- The soft running surface of one free roller in a 60 mm mecanum wheel. A car has 36: 108,000 a year.
- Datum: the roller's middle, on its own axis.
- It covers a polypropylene core 26.4 mm long, 6.4 mm thick at the middle and tapering to 5.6 at both ends. The core turns on a pin.
- The core's end faces run against the plastic hub; the tread must not.
- The roller's middle lies 24.2 mm from the wheel's axle, at 45° to it. Nine rollers, 40° apart, must together make a round wheel of 30 mm radius without gaps.
- The hub leaves a radius of 7 mm free at the roller's middle and 4.8 mm at its ends.
- It carries up to 7.6 N, rolls and scrubs on dusty classroom floors, and must grip without marking them.

At 108,000 a year nobody should be sleeving rollers by hand, so the tread is moulded straight onto the core, nine at a time: one wheel a shot. TPE grips the floor and bonds to polypropylene. The core's double taper also keeps it from creeping off an end.

The length is 26 mm. At 45° that spans 18.4 mm square to a 24.2 mm radius: 2 x atan(9.2 / 24.2) = 41.6°, so it covers the 40° pitch. It also leaves 0.2 mm of core standing out at each end to do the rubbing.

For a round wheel the profile is an arc, with a radius of 5.8 mm at the middle and 4.2 at the ends. An end of the roller then reaches about 30.0 mm from the axle, like its middle. The wall is 2.6 mm at the middle and 1.4 at the ends. The outer edges are rounded by 0.4 mm.

The gate sits on an end face, off the running surface. Its stub can stand some 0.3 mm proud, though, and the core keeps that face only 0.2 mm off the hub, so on a flat face the stub could rub. That end therefore has a ring sunk into it round the core, 0.8 mm wide and 0.4 mm deep, with the gate at its bottom: the stub ends 0.1 mm below the face. The lip outside the ring is 0.6 mm thick and only 0.4 mm tall, too stubby to fold under the load.

CAD program (build123d, mm):

```python
"""Roller tread."""

from build123d import *

ROLLER_R, ROLLER_END_R, TREAD_L = 5.8, 4.2, 26
CORE_L = 26.4
CORE_D = 6.4
CORE_END_D = 5.6
TREAD_GATE_W, TREAD_GATE_H = 0.8, 0.4  # the ring in one end face that takes the gate's stub


def turned(*profile):
    """A solid of revolution about z through (radius, z) corners. A third number rounds its corner."""
    with BuildPart() as solid:
        with BuildSketch(Plane.XZ) as section:
            Polygon(*[corner[:2] for corner in profile], align=None)
            for radius, z, rounding in (corner for corner in profile if len(corner) == 3):
                fillet(section.vertices().sort_by_distance((radius, z, 0))[0], rounding)
        revolve(axis=Axis.Z)
    return solid.part


def roller_core_body():
    return turned((0, -CORE_L / 2), (CORE_END_D / 2, -CORE_L / 2), (CORE_D / 2, 0), (CORE_END_D / 2, CORE_L / 2), (0, CORE_L / 2))


def roller_barrel():
    """Its curve keeps the wheel's outline round."""
    with BuildPart() as barrel:
        with BuildSketch(Plane.XZ) as profile:
            with BuildLine():
                ThreePointArc((ROLLER_END_R, -TREAD_L / 2), (ROLLER_R, 0), (ROLLER_END_R, TREAD_L / 2))
                Polyline((ROLLER_END_R, TREAD_L / 2), (0, TREAD_L / 2), (0, -TREAD_L / 2), (ROLLER_END_R, -TREAD_L / 2))
            make_face()
            fillet(profile.vertices().group_by(Axis.X)[-1], 0.4)
        revolve(axis=Axis.Z)
    return barrel.part


def gate_room():
    """It sinks a ring round the core into one end face, with the gate at its bottom."""
    radius, floor = CORE_END_D / 2 + TREAD_GATE_W, TREAD_L / 2 - TREAD_GATE_H
    return turned((0, floor), (radius, floor), (radius, CORE_L / 2), (0, CORE_L / 2))


with BuildPart() as tread:
    add(roller_barrel())
    add(roller_core_body(), mode=Mode.SUBTRACT)
    add(gate_room(), mode=Mode.SUBTRACT)

result = tread.part
```
